A 200 x 200 mm box beam lies across two column heads, and this is the foot under each of its ends. The beam runs centrally over it. The foot rests on a flat steel head plate, which we'll drill to suit it. Measured from the beam's centre line, a cable slot in that plate begins 152 mm to one side, and the plate ends 200 mm to the other.

Each foot carries about 2 kN, and an arm hanging on the beam's side adds a tipping moment of 136 N m. At erection the beam pivots about a 12 mm dowel at its front end and is swung up to 2 mm into line on M16 screws with 30 mm washers. It must also be possible to jack the foot off its seat. Both ends use the same piece, so that's 80 a year.

The washers decide the width. With 30 mm washers beside a 200 mm beam, I put the screws 128 mm from the centre line, which leaves 13 mm for the weld and the key. A 300 mm wide plate covers the washers and stops 2 mm short of the cable slot.

Six screws stand in two rows of three, 105 mm apart. Tipping adds only 136 N m / 0.256 m = 530 N to a row. Their holes are 20 mm, so the beam can shift 2 mm each way. The dowel hole, between two screws of one row, is reamed 0.03 mm under 12 mm, so the pin stays pressed in the foot. Two M12 threads on a diagonal take the jacking screws.

The blank is laser-cut from 12 mm S235 and welded to the beam. Its sole is then ground to 11.5 mm, because welding distorts it, and the holes follow.

The part in CadQuery (millimetres):

```python
"""Outer foot."""

import cadquery as cq

CLEARANCE = 20  # the beams shift 2 each way on their M16 screws
DOWEL, DOWEL_PRESS = 12, 0.03  # a dowel is pressed into the upper piece, and is a transition fit in the lower one's H7
TAP = 12

GRIND = 0.5  # taken off the sole; it is ground because the beam outreaches the mill
PAD_STOCK = 12
PAD = PAD_STOCK - GRIND
FOOT_PITCH = 105


def beam_foot(width, pitch):
    """Six screws, a dowel and two jacking screws. Only a beam's front foot is pinned: the beam swings about it into line."""
    return (
        cq.Workplane("XY")
        .box(width, 260, PAD, centered=(True, True, False))
        .edges("|Z")
        .fillet(6)
        .faces(">Z")
        .workplane(origin=(0, 0, PAD))
        .rarray(2 * pitch, FOOT_PITCH, 2, 3)
        .hole(CLEARANCE)
        .faces(">Z")
        .workplane(origin=(0, 0, PAD))
        .pushPoints([(pitch, FOOT_PITCH / 2)])
        .hole(DOWEL - DOWEL_PRESS)
        .faces(">Z")
        .workplane(origin=(0, 0, PAD))
        .pushPoints([(s * pitch, -s * FOOT_PITCH / 2) for s in (-1, 1)])
        .hole(TAP)
    )


result = beam_foot(300, 128)
```
